Where a sauna's boarded roof ends, a sheet of roof glass carries on over the glass front. This part finishes the roof's front edge and holds the glass's back edge.

Datum: front face of the roof's front beam is y = 0, with y forward; the ceiling's underside is z = 0.

- Ceiling, beam and cover end flush at y = 0, and reach z = 74 together.
- The beam has a notch, 90 mm wide, from z = 42 to 68, which must be closed from the front.
- The glass is 8 mm thick, and 964 mm wide at its back edge. Its underside is at z = 32, and its back edge at y = 16. It is pushed in from the front on site, after the roof is in place.
- The side walls are 968 mm apart, and the roof is lowered between them.

The glass weighs about 50 N; brackets hold its front. It is in view from inside and outside. 1,000 a year.

A grooved moulding does all of it: spruce, cut square to 966 mm, so that it drops between the walls with 1 mm at each end. Its height of 74 mm covers ceiling, beam and cover, and closes the beam's notch.

I make it 22 mm thick. The glass's back edge then goes 6 mm into the front face. The groove is 8 mm deep, so the glass has 2 mm behind it and can't be forced against wood.

Its lower side is at z = 32, where the glass lies. It is 10 mm high, which gives the 8 mm glass 2 mm above to enter at a slight tilt. Below the groove are 32 mm of solid wood, plenty for 50 N spread over 964 mm, and 14 mm remain behind it. The piece is glued to the beam, so no screws show.

CAD program (CadQuery, mm):

```python
"""Fascia. Here y = 0 is its own front face and y runs back, so the beam's front face is at y = 22; z is as in the brief."""

import cadquery as cq

WIDTH = 1080
HEIGHT = 1956
PLINTH_W = 56
GROOVE_W = 10
GROOVE_D = 8
INNER_X = WIDTH / 2 - PLINTH_W
CEILING_Z = 1882
BEAM_T = 22
ROOF_W = 2 * INNER_X - 2
GLASS_TOP = 1912
ROOF_GLASS_Z = GLASS_TOP + 2

low, high, top = ROOF_GLASS_Z - CEILING_Z, ROOF_GLASS_Z - CEILING_Z + GROOVE_W, HEIGHT - CEILING_Z

result = (
    cq.Workplane("YZ")
    .polyline([(0, 0), (BEAM_T, 0), (BEAM_T, top), (0, top), (0, high), (GROOVE_D, high), (GROOVE_D, low), (0, low)])
    .close()
    .extrude(ROOF_W / 2, both=True)
)
```
